- A small hook on the left of a robot's torso, where helpers hang a lanyard or a coiled lead during handling.
- Datum: midway between two M3 threads in the flat, upright torso wall; the threads are level and 14 mm apart.
- Load: 20 N, hung as far out as the hook reaches. What hangs there should not slide off when the robot is moved.
- Room: up to 40 mm out from the wall; the arm swings beyond that.
- People brush past it, so no sharp edges.
- One a robot: 30 a year.

Thirty small hooks don't justify a tool, and 20 N doesn't ask for metal. Sintered PA12 gives the shape directly.

It is an angle, 26 mm wide and 3 mm thick. The foot lies on the wall with both screws through it. The arm leaves the foot's upper end and stands 26 mm out, inside the 40 mm allowed. It rises 3.5 mm on the way to its lip, about 9°, and that alone is not enough to keep a loop on. Webbing grips nylon up to 11° or so, so a loop stays where it was hung, and without a lip it would slide off the tip once the robot leans some 20° to its left. So the tip has a lip, 3 mm thick and standing 8 mm above the arm, within the same 26 mm.

At the root, 20 N × 23 mm on a section of 26 × 3 mm gives about 12 MPa, roughly a quarter of what the nylon bears. A 3 mm radius eases that corner, and the lip is rounded by 1 mm. That alone would leave the edges along both sides square, and the tip's two corners too, where people brush past. So both sides have a radius of 0.8 mm all round, over the lip and its corners as well. The screws sit below the arm, so a key reaches them straight from outside.

The part in build123d (millimetres):

```python
"""Side hook."""

from functools import cache
from build123d import *

CLEARANCE = {2: 2.4, 2.5: 2.9, 3: 3.4, 4: 4.5, 5: 5.5, 6: 6.6, 8: 9}
DRILL_POINT = 0.3  # of the diameter, at 118 degrees
HOOK, HOOK_AT = (26, 28, 26, 3), (-22, 344)  # wide, high at the middle of the arm's rise, how far it stands out, thick; the screws' place on the torso, which cancels out here
HOOK_LIP, HOOK_EDGE = 8, 0.8  # the lip's height above the arm; radius along both sides
SIDE = Plane.YZ
FRONT = Plane.XZ
CUT = Mode.SUBTRACT


def rounded(corners, radius=0):
    """A polygon with round corners; a third number is that corner's own radius."""
    with BuildSketch() as sketch:
        with BuildLine():
            Polyline(*[c[:2] for c in corners], close=True)
        make_face()
        for c in corners:
            if r := c[2] if len(c) > 2 else radius:
                fillet(sketch.vertices().sort_by_distance((*c[:2], 0))[0], r)
    return sketch.sketch


def pad(plane, sketch, start, end, mode=Mode.ADD):
    """Extrudes a sketch between two levels of a plane."""
    plane = (Plane(plane) if isinstance(plane, Location) else plane).offset(min(start, end))
    extrude(plane * sketch, abs(end - start), dir=plane.z_dir, mode=mode)


def turned(profile):
    """The solid of a profile (r, z) about z; a third number chamfers that corner."""
    points = []
    for before, (r, z, *size), after in zip(profile[-1:] + profile, profile, profile[1:] + profile[:1]):
        corner = Vector(r, z)
        points += [corner + (Vector(*p[:2]) - corner).normalized() * size[0] for p in (before, after)] if size else [corner]
    with BuildPart() as body:
        with BuildSketch(FRONT):
            with BuildLine():
                Polyline(*points, close=True)
            make_face()
        revolve(axis=Axis.Z)
    return body.part


def cut_at(frame, points, profile):
    tool = turned(profile)
    add([frame * Pos(*p) * tool for p in points], mode=CUT)


def drill(frame, points, d, depth, sink=None, blind=False, lead_in=0):
    """Holes down from a frame: plain, counterbored by sink (across, deep), or with a chamfered mouth."""
    mouth = [(sink[0] / 2, 0), (sink[0] / 2, -sink[1]), (d / 2, -sink[1])] if sink else [(d / 2 + lead_in, 0), (d / 2, -lead_in)][:1 + bool(lead_in)]
    cut_at(frame, points, [(0, 0), *mouth, (d / 2, -depth), (0, -depth - blind * DRILL_POINT * d)])


def hook_points():
    return [(HOOK_AT[0] + way * 7, HOOK_AT[1]) for way in (-1, 1)]


@cache
def make_side_hook():
    """z = 0 lies on the torso's side, and z looks out of it; y is up, and the origin is midway between the screws."""
    wide, high, out, thick = HOOK
    top = high / 2 + 1.5  # of the arm, where the lip begins
    with BuildPart() as hook:
        pad(SIDE, rounded([(-high / 2, 0, 1), (high / 2 - 2, 0, 2), (top, out - thick, 2), (top + HOOK_LIP, out - thick, 1), (top + HOOK_LIP, out, 1),
                           (high / 2 + 2 - thick, out, 1), (high / 2 - 2 - thick, thick, 3), (-high / 2, thick, 1)]), -wide / 2, wide / 2)
        fillet([e for f in hook.faces().filter_by(SIDE) for e in f.edges()], HOOK_EDGE)  # people brush past
        drill(Pos(0, 0, thick), [(y - HOOK_AT[0], 0) for y, _ in hook_points()], CLEARANCE[3], thick)
    return hook.part


result = make_side_hook()
```
